- A small bridge above the electronics of a camera drone. It carries a satellite receiver and holds down the front of a thin rain cover.
- Datum: x forward from the wing's leading edge, y from the centre line.
- Two side frames: inner faces at y = ±52, 3 mm thick. Each has a notch at x = 33, open at the top, 14.3 mm long, for a 3 mm plate.
- Receiver: 28 x 28 mm, 14 g, glued on at (33, 0). Its thin lead goes down to the board below, beside the receiver.
- Rain cover: two M3 screws at (33, ±43), turned with a coin. Nuts, put in from below, have a 4 mm barrel and four prongs, 0.8 mm thick, on a 10 mm flange.
- The flight controller below ends at x = 9.5; its screws and plugs must stay in reach from above.
- Room: x = 10 to 58.
- 2,000 a year.

The shelf has to stay narrow. It spans x = 14 to 52, so it starts 4.5 mm ahead of the flight controller and still gives the 28 mm receiver 5 mm of wood at front and rear.

Birch plywood, 3 mm thick and cut by laser, suits the notches and gives the prongs firm walls to bear on. One 14 mm tab on each side drops into its open notch, so the shelf can be fitted after the boards are wired. The tabs are glued to the side frames, as an open notch doesn't keep the shelf from lifting with the cover.

For each nut there is a 4.2 mm hole with crossed slits, 1 mm wide, for the prongs. The prongs slip into the slits without splitting the ply and take the torque each time the cover's screw is turned, but with 0.2 mm of play they don't grip. Epoxy between the flange and the wood keeps the nut in while its screw is out; without it, the nut would fall out by its own weight and lie loose among the electronics. The flange sits underneath, so the screw pulls it against the wood.

A 12 mm hole at y = 24 takes the receiver's lead down. Its edge is 4 mm from the receiver, so the lead bends over without being trapped.

The model, in build123d:

```python
"""Shelf."""

from build123d import *

RIGHT, LEFT = -1, 1
SIDES = (RIGHT, LEFT)
WING_ROOT = 58
PLY = 3
FRAME_Y = WING_ROOT - PLY
FRAME_HALF = FRAME_Y - PLY
TAB = 14
SHELF = (14, 52)
SHELF_TABS = (33,)
SHELF_LEAD_Y = 24
ROOF_SCREW_Y = 43
COWL_NUT = (3, 4, 10, 3.6, 0.8, 2.5)


def tee_nut_hole(nut, x=0, y=0, turn=0):
    """The hole for a tee nut's barrel, with a slit for each prong."""
    _, barrel, flange, _, thick, _ = nut
    with BuildSketch() as hole:
        with Locations((x, y)):
            Circle(barrel / 2 + 0.1)
            for angle in (turn, turn + 90):
                Rectangle(flange - 0.4, thick + 0.2, rotation=angle)
    return hole.sketch


def panel(span, tabs):
    """Plan view of a plate between the side frames, with its tabs."""
    with BuildSketch() as plate:
        with Locations((sum(span) / 2, 0)):
            Rectangle(span[1] - span[0], 2 * FRAME_HALF)
        with Locations(*[(x, 0) for x in tabs]):
            Rectangle(TAB, 2 * FRAME_Y)
    return plate.sketch


with BuildPart() as shelf:
    with BuildSketch():
        add(panel(SHELF, SHELF_TABS))
        add([tee_nut_hole(COWL_NUT, sum(SHELF) / 2, side * ROOF_SCREW_Y) for side in SIDES], mode=Mode.SUBTRACT)
        with Locations((sum(SHELF) / 2, SHELF_LEAD_Y)):
            Circle(6, mode=Mode.SUBTRACT)
    extrude(amount=PLY)

result = shelf.part
```
